- At either end of a robot's base swing, a steel dog on the turning part strikes this piece, which passes the blow to a urethane block on that side.
- Datum: the swing axis and the floor of a curved track, 14 mm wide and 16.5 mm deep, centred on a 63.5 mm radius.
- A 3 mm steel roof covers the track. Its slot is 10.8 mm wide and 14.4° long each way from the middle.
- The blocks are 12 mm wide and 15 mm high, and begin 22° each side of the middle.
- The dog is 8.8° long, from 58.7 to 68.5 mm radius, and reaches down to 20.4 mm above the floor. Screw heads beside it pass at 26.7 mm.
- Worst blow: 216 N m about the axis, which moves the piece about 7.5°.
- The swing must lose no more than 20° in all. 400 a year, greased.

The blow is 216 / 0.0635 = 3.4 kN, and it lands about 23 mm above the floor, while the block pushes back at about 7.5 mm. That tips the piece with some 53 N m. A foot reaching 22° each way, about 49 mm long, takes this between floor and roof with roughly 1.1 kN at its ends. Its sides lie 1.4 mm under the roof along both edges of the slot, so it stays held down as it moves.

The foot is 13.6 mm wide and 16.1 mm high: 0.4 mm of play in the track, and an end face that covers the whole block.

The nose is 8.8° long, like the dog, so the two together take 17.6° of the swing. It rises to 26 mm, overlaps the dog by 5.6 mm and passes 0.7 mm under the screw heads. Bending at its root is 3,400 × 7.1 / 155 = 156 MPa, easy for tempered 42CrMo4.

Foot and nose are milled from one block, then blackened.

CAD program (CadQuery, mm):

```python
"""J1 stop slider. Lies between its buffers, with its nose through the keeper"""

import math
import cadquery as cq


def polar(radius, angle):
    return (radius * math.cos(math.radians(angle)), radius * math.sin(math.radians(angle)))


TOOTH_IN = 58.7
TOOTH_OUT = 68.5
TOOTH_ARC = 4.4
TOOTH_HIGH = 276.3
SLIDER_R = 63.5
SLIDER_ARC = 22
SLIDER_PLAY = 0.4
TRACK_W = 14
TRACK_DEPTH = 16.5
KEEPER_Z = 266.8
SLIDER_FLOOR = KEEPER_Z - TRACK_DEPTH


def sector(radius, first, last, width, r, height):
    """A block that follows an arc, with rounded corners and flanks that point at the axis."""
    outer, inner = radius + width / 2, radius - width / 2
    middle = (first + last) / 2
    return (
        cq.Workplane("XY")
        .moveTo(*polar(outer, first))
        .threePointArc(polar(outer, middle), polar(outer, last))
        .lineTo(*polar(inner, last))
        .threePointArc(polar(inner, middle), polar(inner, first))
        .close()
        .extrude(height)
        .edges("|Z")
        .fillet(r)
    )


def wedge(inner, outer, first, last, r, height):
    """A block between two radii, with flanks that point at the axis."""
    return (
        cq.Workplane("XY")
        .polyline([polar(inner, first), polar(outer, first), polar(outer, last), polar(inner, last)])
        .close()
        .extrude(height)
        .edges("|Z")
        .fillet(r)
    )


slider_foot = sector(SLIDER_R, -SLIDER_ARC, SLIDER_ARC, TRACK_W - SLIDER_PLAY, 1, TRACK_DEPTH - SLIDER_PLAY)
stop_tooth = wedge(TOOTH_IN, TOOTH_OUT, -TOOTH_ARC, TOOTH_ARC, 1, TOOTH_HIGH - SLIDER_FLOOR)

result = slider_foot.union(stop_tooth)
```
